- Holds a robot arm's 40 mm cable bundle at each end of the stretch that twists as the base axis turns ±170°.
- Used in two places: on the turning deck, and inside the base on the connector panel. One piece should serve both.
- Datum: middle of the post's rear edge on its flat seat; x forward, z away from the seat.
- Seat: two M6 threads at x 22, y ±18.
- On the deck, the bundle's centre passes x 30, z 88 and leans 8° forward as it rises. On the panel it passes behind the post, at x −13.5, z 94.
- On the deck only, a 2 mm sheet hood hangs on the plane x = 0, with two M4 screws at y ±18, z 26.
- Under covers, some grease. 6,000 a year.

The post must hold a bundle on either side and carry a light hood. One strip of 4 mm S235 does this, laser cut, bent twice and zinc plated.

It is 58 mm wide. The foot runs 33 mm forward, far enough for the M6 holes at x 22. The upright rises 46 mm square to the seat, which leaves a flat back for the hood. The M4 holes are tapped straight into the sheet, so no nuts are needed behind it.

Above 46 mm the tab leans 8°, so the bundle on the deck lies flat along it. Two slots, 10 × 4 mm and 40 mm apart, let a cable tie pass round the bundle at its full width. They go right through, so the tie can hold cables on the front or the back, and the same piece fits both places. The inside bend radius equals the sheet's thickness.

CAD program (build123d, mm):

```python
"""Cable post."""

from dataclasses import dataclass
from functools import cache
from math import acos, atan2, copysign, cos, degrees, hypot, radians, sin, tan
from build123d import *

PITCH = {3: 0.5, 4: 0.7, 5: 0.8, 6: 1, 8: 1.25, 10: 1.5, 12: 1.75, 16: 2}
CLEAR = {3: 3.4, 4: 4.5, 5: 5.5, 6: 6.6, 8: 9, 10: 11, 12: 13.5, 16: 18}


def polar(radius, angle, centre=(0, 0)):
    return centre[0] + radius * cos(radians(angle)), centre[1] + radius * sin(radians(angle))


def grid(us, vs):
    return [(u, v) for u in us for v in vs]


POST_SCREWS = grid((22,), (-18, 18))
HOOD_SCREWS = grid((-18, 18), (26,))
BRACKET = 4


def half_section(points):
    """Half of a round piece, from (radius, height) points, in the XZ plane."""
    with BuildSketch(Plane.XZ) as sketch:
        with BuildLine():
            Polyline(*points, close=True)
        make_face()
    return sketch.sketch


def rounded(corners):
    """The corner circles of a polygon of (u, v, radius) corners; hollow corners get a negative radius."""
    if sum(a[0] * b[1] - b[0] * a[1] for a, b in zip(corners, corners[1:] + corners[:1])) < 0:
        corners = corners[::-1]
    circles = []
    for k, (u, v, r) in enumerate(corners):
        a, b = ((Vector(*corners[i % len(corners)][:2]) - Vector(u, v)).normalized() for i in (k - 1, k + 1))
        centre = Vector(u, v) + (a + b) * (r / abs(a.cross(b).Z))
        circles.append((centre.X, centre.Y, copysign(r, b.cross(a).Z)))
    return circles


def belt(circles, inset=0.0):
    """The face within a line that runs anticlockwise round (u, v, radius) circles."""
    circles = [(u, v, r - inset) for u, v, r in circles]
    pairs = list(zip(circles, circles[1:] + circles[:1]))
    ways = [degrees(atan2(b[1] - a[1], b[0] - a[0]) - acos((a[2] - b[2]) / hypot(b[0] - a[0], b[1] - a[1]))) for a, b in pairs]
    edges = []
    for k, (a, b) in enumerate(pairs):
        if a[2]:
            turn = (ways[k] - ways[k - 1]) % copysign(360, a[2])
            edges.append(Edge.make_three_point_arc(*(polar(a[2], ways[k - 1] + turn * t, a) for t in (0, 0.5, 1))))
        edges.append(Edge.make_line(polar(a[2], ways[k], a), polar(b[2], ways[k], b)))
    return Face(Wire(edges))


def strip(line, thick, radius):
    """The section of bent sheet that lies to the left of a line of corner points."""
    ways = [(Vector(*b) - Vector(*a)).normalized() for a, b in zip(line, line[1:])]
    near, far = [], []
    for point, a, b in zip(line, ways[:1] + ways, ways + ways[-1:]):
        across, turn = Vector(*point) + Vector(-a.Y - b.Y, a.X + b.X) * (thick / (1 + a.dot(b))), a.cross(b).Z
        near.append((*point, radius + thick * (turn > 0) if turn else 0))
        far.append((across.X, across.Y, radius + thick * (turn < 0) if turn else 0))
    return belt(rounded(near + far[::-1]))


@dataclass
class Side:
    """A flat place on a piece: the plane that it is sketched on, and the way out of the metal."""
    plane: Plane
    out: Vector

    def at(self, place=(0, 0), depth=0.0):
        return Location(Plane(self.plane.from_local_coords(tuple(place[:2])) - self.out * depth, self.plane.x_dir, self.out))

    def sketch(self, face, depth=0.0):
        return Pos(self.out * -depth) * (self.plane * face)

    def deeper(self, depth):
        return Side(Plane(self.plane.origin - self.out * depth, self.plane.x_dir, self.plane.z_dir), self.out)


def side(name, level, centre=(0, 0)):
    """The side that looks along "+X", "-Y" and so on; places on it are the other two of x, y, z, from centre."""
    flat, unit = {"X": (Plane.YZ, Vector(1, 0, 0)), "Y": (Plane.XZ, Vector(0, 1, 0)), "Z": (Plane.XY, Vector(0, 0, 1))}[name[1]]
    return Side(Plane(unit * level + flat.from_local_coords(centre), flat.x_dir, flat.z_dir), unit * (1 if name[0] == "+" else -1))


@dataclass
class Holes:
    """Drilled holes. thread: (size, depth); head: (diameter, height) of a counterbore that stands on the side; sink: a countersink's diameter."""
    name: str
    on: Side
    places: list
    d: float
    depth: float
    thread: tuple = None
    head: tuple = None
    sink: float = 0
    reamed: bool = False

    def cut(self):
        r, wide = self.d / 2, (self.thread[0] if self.thread else self.d) / 2
        points = [(0, self.head[1]), (self.head[0] / 2, self.head[1]), (self.head[0] / 2, 0)] if self.head else [(0, 0)]
        points += [(self.sink / 2, 0), (wide, wide - self.sink / 2)] if self.sink else [(wide, 0)]
        if self.thread:
            points += [(wide, -self.thread[1]), (r, -self.thread[1])]
        points += [(r, -self.depth), (0, -self.depth - r * tan(radians(20)))]
        hole = Solid.revolve(half_section(points).face(), 360, Axis.Z)
        with Locations(*(self.on.at(p) for p in self.places)):
            add(hole, mode=Mode.SUBTRACT)


def tapped(name, on, places, size, depth, head=None):
    return Holes(name, on, places, round(size - PITCH[size] + 0.01, 1), depth + 2 * PITCH[size], (size, depth), head)


def machine(features):
    for feature in features:
        feature.cut()


def drilled(blank, features):
    with BuildPart() as piece:
        add(blank)
        machine(features)
    return piece.part


POST_KNEE, POST_LEAN, POST_TIE, BUNDLE = 46, 8, 46, 40
POST_TAB = Pos(0, 0, POST_KNEE) * Rot(0, POST_LEAN, 0)
POST_HOLES = [tapped("hood screws", side("-X", 0), HOOD_SCREWS, 4, 6)]


def post_blank():
    with BuildPart() as post:
        extrude(Plane.XZ * strip([polar(58, 90 - POST_LEAN, (0, POST_KNEE)), (0, POST_KNEE), (0, 0), (33, 0)], BRACKET, BRACKET), 29, both=True)
        with BuildSketch():
            with Locations(*POST_SCREWS):
                Circle(CLEAR[6] / 2)
        extrude(amount=BRACKET, mode=Mode.SUBTRACT)
        with BuildSketch(Plane(POST_TAB * Plane.YZ.location)):
            with Locations(*grid((-BUNDLE / 2, BUNDLE / 2), (POST_TIE,))):
                SlotOverall(10, BRACKET, rotation=90)
        extrude(amount=BRACKET, mode=Mode.SUBTRACT)
    return post.part


@cache
def make_cable_post():
    return drilled(post_blank(), POST_HOLES)


result = make_cable_post()
```
